Distances run outward from the end face of the handlebar's head tube.

- Locks an exercise cycle's grip bar at its chosen angle; released, it lets the bar move out 4 mm to turn.
- The head tube has an M30 x 1.5 outside thread over its last 22 mm.
- The bar is 22.2 mm round and carries a fixed toothed crown, 28 mm across, whose outer shoulder lies at 13 mm. The crown meshes with teeth in the head tube.
- The collar can only be fitted from the bar's far end, over bends of 52 mm centre-line radius.
- A foam grip, 29.5 mm across, is fitted later and starts at 21 mm.
- A foam sleeve ends at -18 mm.
- At worst, the teeth push the crown out with 3.4 kN.
- It must not loosen in use. Hands touch it.
- 40,000 a year.

It works as a union nut: the thread pulls an inner shoulder against the crown. I turn it from 6061-T6 bar to 43 mm across and 42 mm long, with 6 mm edge radii for the hands.

At 25 N m it presses with about 5 kN, above the 3.4 kN needed. The shoulder bears on a ring from 25.5 to 28 mm, 105 mm², so about 50 MPa.

The shoulder's 25.5 mm bore is smaller than the crown but 3.3 mm larger than the bar. It is only 4 mm long, with wider bores on both sides, so the collar can tilt and pass the bends. The outer mouth is 31 mm wide and covers the first 3 mm of the grip. Its floor lies 4 mm from the grip's end, which gives the release travel.

A 4.2 mm hole, 4 mm deep, takes a hook spanner. An M5 set screw through the wall bears on the crown and stops loosening.

The part in CadQuery (millimetres):

```python
"""Collar. A union nut: drawn up to 25 N m, its shoulder presses the horn's crown into the head tube's teeth, and a set screw locks it to the crown.

Z runs outward along the head tube's axis from the tube's middle; the tube's end face lies at Z = 149."""

import cadquery as cq

HEAD_D = 30
COLLAR_D = 43
COLLAR_R = 6
COLLAR_START = 131
COLLAR_END = 173
COLLAR_MOUTH = 166
COLLAR_SHOULDER = 162
COLLAR_BORE = 25.5
MOUTH_D = 31
COLLAR_THREAD, COLLAR_CORE, HOOK_AT, HOOK_D, HOOK_DEPTH = 152, 28.4, 142, 4.2, 4  # the hole takes a DIN 1810 B hook spanner
LOCK_AT = 156.5
LOCK_D = 5

# The upper rounding runs right up to the edge of the mouth.
result = (
    cq.Workplane("XZ")
    .moveTo(HEAD_D / 2, COLLAR_START)
    .lineTo(COLLAR_D / 2 - COLLAR_R, COLLAR_START)
    .tangentArcPoint((COLLAR_D / 2, COLLAR_START + COLLAR_R), relative=False)
    .lineTo(COLLAR_D / 2, COLLAR_END - COLLAR_R)
    .tangentArcPoint((MOUTH_D / 2, COLLAR_END), relative=False)
    .lineTo(MOUTH_D / 2, COLLAR_MOUTH)
    .lineTo(COLLAR_BORE / 2, COLLAR_MOUTH)
    .lineTo(COLLAR_BORE / 2, COLLAR_SHOULDER)
    .lineTo(COLLAR_CORE / 2, COLLAR_SHOULDER)
    .lineTo(COLLAR_CORE / 2, COLLAR_THREAD)
    .lineTo(HEAD_D / 2, COLLAR_THREAD)
    .close()
    .revolve(360, (0, 0), (0, 1))
)

for z, d, floor in (LOCK_AT, LOCK_D, 0), (HOOK_AT, HOOK_D, COLLAR_D / 2 - HOOK_DEPTH):
    result = result.cut(cq.Workplane("YZ", origin=(floor, 0, z)).circle(d / 2).extrude(COLLAR_D))
```
